The cell of a flying toy lies above its circuit board and needs a seat that keeps it off the board's parts and away from a hot motor. Heights are from the cap's seam, positions from the toy's axis.

- Cell: 26 x 12 x 6.5 mm, centred at (-0.8, -6), on foam tape 0.5 mm thick that lies at height 0.
- Board: top at -3, 0.8 mm thick, with 1.4 mm holes at (11.4, -0.8) and (-12.6, -9.8).
- Two cap screws of 1.7 mm pass at radius 17.8, at -63 and 177 degrees. There the cap presses down at height 0 with bosses 5.4 mm across, and this part must pass the clamping on to the board.
- Motor: 8.5 mm, at (0, 6.45).
- Plugs stand at (0.4, -16), in a socket of 2.9 x 4 mm with the 4 mm along y, and from y = 2 on at x = -8.7 and 8.7.
- In a fall the cell presses down with 22 N for 1 ms.
- 200,000 a year.

PA6 stands the motor's warmth and stays tough at 0.6 mm, which keeps the tray light.

The pocket is 26.5 x 12.5 mm, 0.25 mm clear of the cell all round, with a rim only 2.2 mm high. On the motor's side a wall 12 mm wide rises to 7 mm, the cell's full height on its tape, and shields it. The pocket's outside stays 1.1 mm or more from the plugs.

Two legs stand on the board and end in 1.2 mm pegs for its holes, so the tray locates itself before the cap goes on. Two arms reach out to eyes at the cap's screws. Each eye is a solid foot, 4 mm across and 3 mm high, so it carries the clamping straight from cap to board.

The mould parts at the pocket's floor: pocket and shield above, legs, arms and eyes below, with no slides.

The model, in CadQuery:

```python
"""Cell tray. A pocket for the cell over the board's parts, on two pegged legs and two of the cap's screws; its back wall shields the cell from the motor."""

import math
import cadquery as cq

SEAM_Z = 41.6  # the cap's seam, above the floor; the model's z = 0 lies at this seam
DECK_Z = 37.8  # underside of the board, above the floor
DRAFT, RIB_DRAFT = 1, 0.6
ROOT_R = 0.3  # in the inside corners of mouldings
SCREW_HOLE = 1.9
SCREW_R, SCREW_ANGLE = 17.8, -63
FOOT_D = 4
BOARD_T = 0.8
CELL_L = 26
CELL_W = 12
CELL_T = 6.5
CELL_X, CELL_Y = -0.8, -6  # set against the weight of motor and receiver
PAD_T = 0.5
TRAY_WALL, TRAY_GAP, TRAY_H, SHIELD_W = 0.6, 0.25, 2.2, 12
TRAY_ARM_L, TRAY_ARM_W, TRAY_ARM_TURN = 5.2, 3, -27
PEGS, PEG_D, LEG_D = ((11.4, -0.8), (-12.6, -9.8)), 1.2, 2
BOARD_TOP = DECK_Z + BOARD_T


def lean(height, angle=DRAFT):
    return height * math.tan(math.radians(angle))


def turn(angle):
    return cq.Location((0, 0, 0), (0, 0, 1), angle)


def polar(radius, angle):
    """The place at a radius and an angle, with its x pointing outward."""
    return turn(angle) * cq.Location((radius, 0, 0))


def screw_places():
    return [polar(SCREW_R, SCREW_ANGLE + 120 * k) for k in range(3)]


length, width, stand = CELL_L + 2 * TRAY_GAP, CELL_W + 2 * TRAY_GAP, SEAM_Z - BOARD_TOP
eyes = screw_places()[::2]

pocket = (
    cq.Workplane("XY", origin=(CELL_X, CELL_Y, 0))
    .rect(length, width)
    .extrude(TRAY_H)
    .edges("|Z")
    .fillet(ROOT_R)
)
tray = (
    cq.Workplane("XY", origin=(CELL_X, CELL_Y, -TRAY_WALL))
    .rect(length + 2 * TRAY_WALL, width + 2 * TRAY_WALL)
    .extrude(TRAY_WALL + TRAY_H)
    .edges("|Z")
    .fillet(ROOT_R + TRAY_WALL)
    .cut(pocket)
)
tray = tray.faces("|Z").faces(">Z[1]").edges().fillet(TRAY_GAP)
tray = (
    tray.faces(">Z")
    .wires(cq.selectors.LengthNthSelector(0))
    .edges()
    .chamfer(TRAY_GAP)
)

shield_h = PAD_T + CELL_T
spread = 2 * lean(shield_h, RIB_DRAFT)
shield = (
    cq.Workplane("XY", origin=(0, CELL_Y + (width + TRAY_WALL) / 2, 0))
    .rect(SHIELD_W + spread, TRAY_WALL + spread)
    .workplane(offset=shield_h)
    .rect(SHIELD_W, TRAY_WALL)
    .loft()
)
tray = tray.union(shield)

for eye in eyes:
    arm = (
        cq.Workplane(cq.Plane(eye * turn(TRAY_ARM_TURN)))
        .center(-TRAY_ARM_L / 2, 0)
        .rect(TRAY_ARM_L, TRAY_ARM_W)
        .extrude(-2 * TRAY_WALL)
    )
    foot = cq.Solid.makeCone(
        FOOT_D / 2 - 0.1, FOOT_D / 2, stand, pnt=cq.Vector(0, 0, -stand)
    ).moved(eye)
    hole = cq.Workplane(cq.Plane(eye)).circle(SCREW_HOLE / 2).extrude(-stand)
    tray = tray.union(arm).union(foot).cut(hole)

for x, y in PEGS:
    leg = cq.Solid.makeCone(
        LEG_D / 2,
        LEG_D / 2 + lean(stand),
        stand - TRAY_WALL,
        pnt=cq.Vector(x, y, -stand),
    )
    peg = cq.Workplane("XY", origin=(x, y, -stand)).circle(PEG_D / 2).extrude(-BOARD_T)
    tray = tray.union(leg).union(peg)

tray = tray.faces("<Z").edges().chamfer(0.2)

result = tray
```
